A syringe barrel with a straight 7.1 mm bore holds stiff dental paste that blue light would cure. The piston closes it from behind, and goes in from the rear under vacuum.

A screw pushes it 50 mm forwards, once, and turns against its back. The screw's end is a flat ring, 5.65 mm outside, with a central pin 3.5 mm across and 3 mm long that must not touch. When the screw backs off, the piston stays put.

Measured forwards from the piston's back at the end of the stroke, the bore ends at 6.1 mm, narrows over 0.6 mm to an outlet of about 4.9 mm, and opens to the air at 11.3 mm. Little paste should stay behind, but the outlet mustn't be choked. The thrust is 90 N, or 300 N if the outlet is blocked. We use 1,000,000 a year.

It has to seal and shut out light, yet drag little. I choose black HDPE: soft enough to seal, slippery, and simple to mould.

One lip does the sealing. It is 7.2 mm across, 0.1 mm over the bore, and 0.35 mm thick. A groove inside it, open to the front, lets the paste's pressure spread it. The skirt behind is 6.9 mm at most and guides the piston without rubbing hard. The whole is 7.2 mm long, about one bore diameter.

The lip's edge lies at 5.9 mm, so it stops 0.2 mm short of the bore's end. A low cone reaches 1.3 mm further, just into the outlet, and leaves a gap of about 0.7 mm round it. A longer spike would push out more paste but choke the outlet.

The blind hole, 3.8 mm wide and 5 mm deep, clears the pin and evens the walls. The mould parts at the lip's edge and gates at the point, so no seam or scar crosses the seal. At 300 N the ring presses with about 22 MPa and may mark the back.

The model, in CadQuery:

```python
"""Piston."""

from math import radians, tan
import cadquery as cq

DRAFT = 1
SLOPE = tan(radians(DRAFT))
BORE = 7.1
OUTLET_D = 4.8
PISTON_L, SKIRT_D, SKIRT_L, CUP_D, CUP_L, CUP_R = 7.2, 6.9, 4.6, 3.8, 5, 1.6
LIP_L, LIP_T, LIP_LAND, LIP_TIGHT = 1.3, 0.35, 0.3, 0.1
FACE_D, POINT_D = 4.6, 1.6  # its face is a low cone, like the end of the bore

lip, skirt, edge = (BORE + LIP_TIGHT) / 2, SKIRT_D / 2, SKIRT_L + LIP_L
wall = (
    cq.Sketch()
    .polygon([
        (CUP_D / 2, 0), (skirt - SKIRT_L * SLOPE, 0), (skirt, SKIRT_L), (lip, edge - LIP_LAND), (lip, edge),
        (lip - LIP_T, edge), (skirt - LIP_T, SKIRT_L), (OUTLET_D / 2, SKIRT_L), (FACE_D / 2, edge), (POINT_D / 2, PISTON_L),
        (0, PISTON_L), (0, CUP_L), (CUP_D / 2 - CUP_L * SLOPE, CUP_L), (CUP_D / 2, 0),
    ])
    .vertices(cq.selectors.NearestToPointSelector((CUP_D / 2, CUP_L, 0)))
    .fillet(CUP_R)
    .reset()
)
piston = cq.Workplane("XZ").placeSketch(wall).revolve(360, (0, 0, 0), (0, 1, 0))

result = piston
```
